This is the mouth of a vacuum nozzle that picks up M3 pan-head screws, with heads 5.6 mm across and 2.4 mm high, and sets them in wells 8 mm wide and 3 mm deep. Its datum is the nozzle's lower face, 16 mm across, which has a central M8x1 thread 6.5 mm deep. A 4 mm bit runs down the axis and at rest ends 9 mm below that face; the nozzle then gives way by 2.3 mm so that the bit enters the screw's recess. Suction is 0.7 bar below the room, and the tip presses with about 5 to 7 N, the nozzle's weight included. Yearly need: 300, for dry indoor use.

The well sets the outside: a 7 mm spout leaves 0.5 mm all round. Inside, a mouth of 5.7 x 2.5 mm takes the whole head and centres it, with a wall of 0.65 mm. Behind it the bore narrows to 5 mm. Its edge stops the head, and air still passes round the bit. Suction on that bore holds 0.07 x 19.6 = 1.4 N, over a hundred times an M3 screw's weight.

The spout ends 12 mm below the nozzle's face, so the head's stop lies at 9.5 mm, 0.5 mm below the end of the resting bit. An 11 mm collar, 2 mm thick, seats on the face. The M8x1 stem is 6 mm long, with a 6.7 mm relief next to the collar so that it screws fully home.

I turn it from 303 stainless, which cuts cleanly at such thin walls and doesn't rust. Thread, collar and bore share one chucking.

The part in build123d (millimetres):

```python
"""Nozzle tip."""

from build123d import *

TIP_D = 7
TIP_L = 12
TIP_THREAD = 8
LOW, HIGH = (Align.CENTER, Align.CENTER, Align.MIN), (Align.CENTER, Align.CENTER, Align.MAX)
CUT = Mode.SUBTRACT


def top(z, spots):
    return [Location((x, y, z)) for x, y in spots]


CENTRE = [(0, 0)]


def outline(corners, mode=Mode.ADD):
    """A closed outline in the open sketch; a third number rounds that corner."""
    if sum(a[0] * b[1] - b[0] * a[1] for a, b in zip(corners, corners[1:] + corners[:1])) < 0:
        corners = corners[::-1]
    face = Face(Wire.make_polygon([(c[0], c[1], 0) for c in corners]))
    for corner in corners:
        if len(corner) > 2:
            face = face.fillet_2d(corner[2], [face.vertices().sort_by_distance((corner[0], corner[1], 0))[0]])
    add(face, mode=mode)


def boss(places, d, height, mode=Mode.ADD):
    with Locations(*places):
        Cylinder(d / 2, abs(height), align=LOW if height > 0 else HIGH, mode=mode)


def disc(d, z0, z1, mode=Mode.ADD):
    boss(top(z0, CENTRE), d, z1 - z0, mode)


def turned(profile):
    """A body of revolution about z from (radius, z) corners."""
    with BuildSketch(Plane.XZ) as sketch:
        outline(profile)
    revolve(sketch.sketch, Axis.Z)


TIP_PROFILE = [(TIP_D / 2, -TIP_L), (TIP_D / 2, -2), (5.5, -2), (5.5, 0), (TIP_THREAD / 2, 0), (TIP_THREAD / 2, 5.3), (TIP_THREAD / 2 - 0.7, 6)]
TIP_BORE, TIP_MOUTH, TIP_RELIEF = 5, (5.7, 2.5), (6.7, 1.5)  # the mouth takes an M3 pan head

with BuildPart() as tip:
    turned([(0, -TIP_L), *TIP_PROFILE, (0, TIP_PROFILE[-1][1])])
    disc(TIP_THREAD, 0, TIP_RELIEF[1], CUT)
    disc(TIP_RELIEF[0], 0, TIP_RELIEF[1])
    disc(TIP_BORE, -TIP_L, TIP_L, CUT)
    disc(TIP_MOUTH[0], -TIP_L, TIP_MOUTH[1] - TIP_L, CUT)

result = tip.part
```
